A drone's motor pod grips the end of a 28 mm laminate arm tube, and this is the upper half of that grip; measured from the rotor's axis with x outward along the arm, the pod's wall stands at x = -41 mm. The lower half ends 0.5 mm below the tube's axis and sends four M3 screws up at x = -76 and -56.5, y = ±17, reaching 5.5 mm above the axis, while a screw head 5.7 mm in diameter and 1.7 mm high sits on top of the tube at x = -62. The rotor lifts with 65 N, which tilts the grip with 3.9 N m, and 1,600 are needed a year.

The 3.9 N m is shared between two pairs of screws 19.5 mm apart, so each screw of a pair takes about 3,900 / 19.5 / 2 = 100 N on top of its clamping force. That is little for M3, and 6061 aluminium holds the threads.

The cap is milled. Its bore is 28.05 mm, so it lies on the laminate over a wide area and does not dig in, with a wall of about 2.5 mm. It stops 0.5 mm above the axis. With the lower half that leaves a 1 mm gap, so the screws close on the tube and not on metal.

Four ears, 7 mm across and blended into the sides, are tapped right through 6 mm; the screws fill 5 mm of it, and no nuts are needed. A window of 10 x 13 mm goes round the screw head on the tube, which can then be seen and reached with the cap on. The inboard end has a 24 mm wide notch.

The model, in CadQuery:

```python
"""Clamp cap."""

import math
import cadquery as cq

M3 = 3
TUBE_D = 28
POD_FACE = -41
CLAMP_D, CLAMP_GAP, EAR_X, EAR_Y, EAR_D, EAR_H, EAR_BLEND = 33, 0.5, (-76, -56.5), 17, 7, 6.5, 3
CLAMP_END = EAR_X[0] - EAR_D / 2
CLAMP_SCREWS = [(x, y) for x in EAR_X for y in (EAR_Y, -EAR_Y)]
CAP_NOTCH, CAP_SCREW_X, CAP_WINDOW = (-72.5, 24), -62, (10, 13)
CLAMP_PLAY = 0.05
SECTION_BLEND = 4.5


def clamp_plan():
    """The neck with the four ears of the clamp, blended into its sides."""
    reach, rise = EAR_D / 2 + EAR_BLEND, CLAMP_D / 2 + EAR_BLEND - EAR_Y
    run = math.sqrt(reach ** 2 - rise ** 2)
    side = CLAMP_D / 2
    # where an ear's round end meets its blend
    dx = run * EAR_D / 2 / reach
    y = EAR_Y + rise * EAR_D / 2 / reach
    return (
        cq.Workplane("XY")
        .moveTo(CLAMP_END, 0)
        .lineTo(CLAMP_END, EAR_Y)
        .tangentArcPoint((EAR_X[0] + dx, y), relative=False)
        .tangentArcPoint((EAR_X[0] + run, side), relative=False)
        .lineTo(EAR_X[1] - run, side)
        .tangentArcPoint((EAR_X[1] - dx, y), relative=False)
        .tangentArcPoint((EAR_X[1] + dx, y), relative=False)
        .tangentArcPoint((EAR_X[1] + run, side), relative=False)
        .lineTo(POD_FACE, side)
        .lineTo(POD_FACE, 0)
        .mirrorX()
    )


def clamp_section():
    """The cap's half of the tube clamp, across the arm."""
    r, bore = CLAMP_D / 2, (TUBE_D + CLAMP_PLAY) / 2
    width = EAR_Y + EAR_D / 2 + 2
    inner = math.sqrt(bore ** 2 - CLAMP_GAP ** 2)
    # centre of the blend between the round and the ears
    zc = EAR_H + SECTION_BLEND
    yc = math.sqrt((r + SECTION_BLEND) ** 2 - zc ** 2)
    k = r / (r + SECTION_BLEND)
    return (
        cq.Workplane("YZ", origin=(CLAMP_END, 0, 0))
        .moveTo(inner, CLAMP_GAP)
        .lineTo(width, CLAMP_GAP)
        .lineTo(width, EAR_H)
        .lineTo(yc, EAR_H)
        .tangentArcPoint((yc * k, zc * k), relative=False)
        .threePointArc((0, r), (-yc * k, zc * k))
        .tangentArcPoint((-yc, EAR_H), relative=False)
        .lineTo(-width, EAR_H)
        .lineTo(-width, CLAMP_GAP)
        .lineTo(-inner, CLAMP_GAP)
        .threePointArc((0, bore), (inner, CLAMP_GAP))
        .close()
    )


notch = (
    cq.Workplane("XY")
    .box(40, CAP_NOTCH[1], CLAMP_D, centered=(False, True, False))
    .edges("|Z")
    .fillet(3.5)
    .translate((CAP_NOTCH[0] - 40, 0, 0))
)
screws = cq.Workplane("XY").pushPoints(CLAMP_SCREWS).circle(M3 / 2).extrude(CLAMP_D)
window = (
    cq.Workplane("XY")
    .box(*CAP_WINDOW, CLAMP_D, centered=(True, True, False))
    .edges("|Z")
    .fillet(3)
    .translate((CAP_SCREW_X, 0, 0))
)

cap = (
    clamp_section()
    .extrude(POD_FACE - CLAMP_END)
    .intersect(clamp_plan().extrude(CLAMP_D))
    .cut(notch)
    .cut(screws)
    .cut(window)
)

result = cap
```
